- A blue ornament on the chest of a white toy robot. It should read as a separate raised panel.
- Datum: the torso's turning axis and the ground; y negative to the front, mm.
- Chest surface on the middle line: y -36.7 at height 104.7, -34.1 at 109.5, -29.9 at 113.9. It is nearly flat across the middle.
- The torso shell has two upright holes, 2.55 mm across, at x ±6.5, y -31. They end inside at height 106.5, and can be reached from below before the torso is closed.
- Room: the torso's seam at height 100, the visor's rim at 118. Folded fists pass at y -42.
- A child's push of 18 N; small fingers will try to prise it off.
- One a robot, 100,000 a year.

Nothing moves or seals here, so looks, a firm hold and a cheap fixing decide.

The plate is moulded in blue ABS, so it needs no paint. Its back is cut to the chest's own curve and leaves no gap for a fingernail. The front stands 1.1 to 1.8 mm before the chest in two facets, narrowing from 26 mm wide at the foot to 17 at the top. Three upright ribs break up the upper facet. At its furthest, y -38.3, it stays nearly 4 mm clear of the fists.

Two pegs of 2.4 mm run straight down through the torso's holes. Their ends are melted from inside into heads 4.4 across and 1.1 high. That takes one hot stroke, uses no screw or glue, and leaves nothing outside to undo.

The model, in FreeCAD:

```python
"""Chest plate."""

import math
import FreeCAD as App
import Part
from FreeCAD import Vector

DRAFT = 0.6
PEG_D, STAKE_D, STAKE_H = 2.4, 4.4, 1.1  # a trim's peg, and the head that is melted on it


def both(*places):
    """Each place on the right and on the left."""
    return [(side * x, *rest) for x, *rest in places for side in (-1, 1)]


RAKE = math.tan(math.radians(12))
SHOULDER_Y, SHOULDER_Z = 13, 111
SEAM_Z = SHOULDER_Z - RAKE * SHOULDER_Y
CHEST = [(SEAM_Z, 31.3, -37.5, 60, 14, 4.5, 4, RAKE), (SEAM_Z + 4.3, 31.1, -36.7, 51, 14, 4.5, 4, RAKE), (SEAM_Z + 8.5, 30.4, -34.1, 41, 14, 4.1, 4, RAKE),
         (SEAM_Z + 11.6, 26.8, -29.9, 36.5, 12, 3.3, 3.7, 0.93 * RAKE), (SEAM_Z + 13.8, 21, -25, 31.5, 8, 2.6, 3.2, 0.83 * RAKE)]
BROW = 2  # the chest is creased at each outline up to this one, and rounded above it
PLATE = [(103.3, -13, 13, -38.3, -26, 1), (108.8, -12.3, 12.3, -36.3, -26, 1), (114.6, -8.6, 8.6, -30.8, -26, 1)]
PLATE_RIBS, PLATE_PEGS = [(-4.6, 112.8), (0, 114), (4.6, 112.8)], both((6.5, -31, 106.5))


def peg(x, y, foot, length=14):
    """A tapered peg that rises from its foot."""
    r = PEG_D / 2
    return Part.makeCone(r, r + length * math.tan(math.radians(DRAFT)), length, Vector(x, y, foot))


def stake(x, y, foot):
    """The head under a peg's foot."""
    return Part.makeCylinder(STAKE_D / 2, STAKE_H, Vector(x, y, foot - STAKE_H))


def sewn(faces):
    """The solid inside a closed set of faces."""
    shell = Part.makeShell(faces)
    shell.sewShape()
    return Part.makeSolid(shell)


def facets(rows):
    """A faceted solid through rounded rectangles (level, x0, x1, y0, y1, corner)."""
    rings = [[Part.makeCircle(r, Vector(x, y, z), Vector(0, 0, 1), 90 * k - 90, 90 * k)
              for k, (x, y) in enumerate([(x1 - r, y0 + r), (x1 - r, y1 - r), (x0 + r, y1 - r), (x0 + r, y0 + r)])]
             for z, x0, x1, y0, y1, r in sorted(rows)]

    def start(edge):
        return edge.Vertexes[0].Point

    def end(edge):
        return edge.Vertexes[-1].Point

    faces = []
    for ring in (rings[0], rings[-1]):
        edges = []
        for k in range(4):
            edges += [ring[k - 1], Part.makeLine(end(ring[k - 1]), start(ring[k]))]
        faces.append(Part.Face(Part.Wire(edges)))
    for a, b in zip(rings, rings[1:]):
        for k in range(4):
            side = Part.makePolygon([end(a[k - 1]), start(a[k]), start(b[k]), end(b[k - 1]), end(a[k - 1])])
            faces += [Part.makeRuledSurface(a[k], b[k]), Part.Face(side)]
    return sewn(faces)


def arch(level, half, mid, end, fullness, rake=0):
    """Half an outline, from (half, mid) over (0, end) to (-half, mid): an ellipse at fullness 2, nearly square at 6."""
    rise, steps = end - mid, 14
    turns = [(math.cos(k * math.pi / 400), round(math.sin(k * math.pi / 400), 9) ** (2 / fullness)) for k in range(401)]
    fine = [Vector(half * math.copysign(abs(c) ** (2 / fullness), c), mid + rise * s, level + rake * (mid + rise * s)) for c, s in turns]
    run = [0]
    for a, b in zip(fine, fine[1:]):
        run.append(run[-1] + (b - a).Length)
    points, i = [fine[0]], 0
    for k in range(1, steps):
        s = run[-1] * k / steps
        while run[i + 1] <= s:
            i += 1
        points.append(fine[i] + (fine[i + 1] - fine[i]) * ((s - run[i]) / (run[i + 1] - run[i])))
    points.append(fine[-1])
    way = math.copysign(1, rise)
    tangent = Vector(0, way, rake * way).normalize() * (run[-1] / steps)
    curve = Part.BSplineCurve()
    curve.interpolate(Points=points, Parameters=[float(k) for k in range(steps + 1)],
                      InitialTangent=tangent, FinalTangent=tangent * -1)
    return curve.toShape()


def outline_ring(level, half, low, high, mid, n_low, n_high, rake):
    return Part.Wire([arch(level, half, mid, high, n_high, rake), arch(level, half, mid, low, n_low, rake)])


def flowing(rows, creased):
    """A solid through outlines (level, half width, low, high, widest line, fullness at low and at high, rake): creased at each up to that row, and smooth from there."""
    rings = [outline_ring(*row) for row in rows]
    lower = Part.makeLoft(rings[:creased + 1], False, True)
    upper = Part.makeLoft(rings[creased:], False, False, False, 8)
    return sewn([Part.Face(rings[0]), *lower.Faces, *upper.Faces, Part.Face(rings[-1])])


(z0, *_, front0, _, _), (z1, *_, front1, _, _) = PLATE[1:]
pegs = [peg(*place) for place in PLATE_PEGS]
chest = flowing(CHEST, BROW)

plate = facets(PLATE)
for x, top in PLATE_RIBS:
    crest = front0 + (front1 - front0) * (top - z0 - 1) / (z1 - z0)
    plate = plate.fuse(facets([(z0 + 0.2, x - 1, x + 1, front0 + 0.3, -27, 0.4), (z0 + 1.4, x - 0.95, x + 0.95, front0 + 0.35, -27, 0.4), (top, x - 0.85, x + 0.85, crest, -27, 0.4)]))
plate = plate.cut(chest.cut(pegs))
plate = plate.fuse([stake(*place) for place in PLATE_PEGS])

result = plate.removeSplitter()
Part.show(result)
```
